- Inside a robot's round base, loose cables roll in a U-shaped loop as the turret turns ±170°. They must not rub on rough cast iron.
- Datum: the turning axis and the base's underside.
- The loop is about 18 mm thick at 122 mm radius. Its lower leg lies at height 28, its upper leg at 152.
- Surrounding drum: inside radius 140 mm at the floor, 137.5 mm at height 160. Central boss: radius 86 mm.
- Three pads at height 15 with M6 threads, 100 mm out at 70°, 270° and 350°.
- Cables come in through the drum wall from 137° to 223°, below height 129, and are clipped at 235°. A 28 mm post stands at 180°, 97 mm out. The turret carries a steel stop dog round, which reaches 110 mm out and down to height 126.
- The upper leg may not sag into that opening.
- Greased, dusty. 3,000 a year.

Cables slide best on a smooth, greasy plastic, and 3,000 a year carries a mould, so this is one HDPE moulding with 2.5 mm walls.

A floor ring and an outer wall up to height 160 form a cup, 136.5 mm in radius at the top, about 1 mm inside the drum. A kerb at 110 mm radius, up to height 55, makes a trough about 22 mm wide for the lower leg. The three screws sit inside the kerb, out of the cables' way.

From 98° to 248° the floor is left out for the incoming cables, the clip and the post. There a shelf at height 135 carries the upper leg instead. It starts 113 mm out, 2 mm clear of the post and over 2 mm clear of the turning dog. As nothing lies under the shelf, two mould halves form it with a straight pull and no slide. The wall has 1° of draft.

The model, in CadQuery:

```python
"""Loop guide."""

import math
import cadquery as cq


def polar(radius, angles, centre=(0, 0)):
    """Spots on a circle: at these angles, or so many evenly spaced."""
    angles = [360 * k / angles for k in range(angles)] if isinstance(angles, int) else angles
    return tuple((centre[0] + radius * math.cos(math.radians(a)), centre[1] + radius * math.sin(math.radians(a))) for a in angles)


CLEAR = {3: 3.4, 4: 4.5, 5: 5.5, 6: 6.6, 8: 9, 10: 11, 16: 18}
GUIDE_Z, GUIDE_TOP, GUIDE_R, GUIDE_WALL, GUIDE_DRAFT = 15, 160, 136.5, 2.5, 1
GUIDE_BORE, GUIDE_KERB, GUIDE_SHELF, GUIDE_WINDOW = 184, (110, 55), (113, 135), (98, 248)  # kerb and shelf: radius and top; window: angles
GUIDE_SCREWS = polar(100, (270, 350, 70))


def spun(corners):
    """Revolves corners (r, z) about the z axis."""
    return cq.Workplane("XZ").polyline(corners).close().revolve(360, (0, 0, 0), (0, 1, 0))


GUIDE_SECTOR = [(0, 0), *polar(300, (GUIDE_WINDOW[0], sum(GUIDE_WINDOW) / 2, GUIDE_WINDOW[1]))]


def sector(grown, start, end):
    """The drafted sector, its two radial sides moved outwards; the far sides lie well outside the guide."""
    half = math.radians((GUIDE_WINDOW[1] - GUIDE_WINDOW[0]) / 2)
    (apex,) = polar(-grown / math.sin(half), (sum(GUIDE_WINDOW) / 2,))
    return cq.Workplane("XY", origin=(*apex, start)).polyline(GUIDE_SECTOR).close().extrude(end - start, taper=3)


def guide_window(grown=0):
    """The sector in which the guide has no floor; its roof is the shelf, whose ends turn down."""
    return (
        sector(grown, GUIDE_Z - 1, GUIDE_SHELF[1] - GUIDE_WALL + grown)
        .faces(">Z").edges().fillet(18 + grown)
    )


def guide_cup(wall=0):
    top_r = GUIDE_R - wall
    foot_r = top_r - (GUIDE_TOP - GUIDE_Z - wall) * math.tan(math.radians(GUIDE_DRAFT))
    return (
        spun([(0, GUIDE_Z + wall), (foot_r, GUIDE_Z + wall), (top_r, GUIDE_TOP), (0, GUIDE_TOP)])
        .faces("<Z").edges().fillet(6 - wall)
    )


(kerb_r, kerb_z), (shelf_r, shelf_z) = GUIDE_KERB, GUIDE_SHELF
shelf = (
    guide_window(GUIDE_WALL)
    .intersect(spun([(shelf_r - 0.6, shelf_z - 20), (GUIDE_R, shelf_z - 20), (GUIDE_R, shelf_z + 1), (shelf_r, shelf_z + 1)]))
    .intersect(sector(-9, shelf_z - 20, shelf_z + 1))
)
kerb = (
    spun([(kerb_r - 3, GUIDE_Z), (kerb_r, GUIDE_Z), (kerb_r - 0.6, kerb_z), (kerb_r - 2.4, kerb_z)])
    .faces(">Z").edges().fillet(0.8)
)
room = guide_cup(GUIDE_WALL).cut(kerb).cut(shelf)
bores = (
    cq.Workplane("XY", origin=(0, 0, GUIDE_Z))
    .circle(GUIDE_BORE / 2)
    .pushPoints(GUIDE_SCREWS).circle(CLEAR[6] / 2)
    .extrude(GUIDE_WALL)
)

result = guide_cup().cut(guide_window()).cut(room).cut(bores)
```
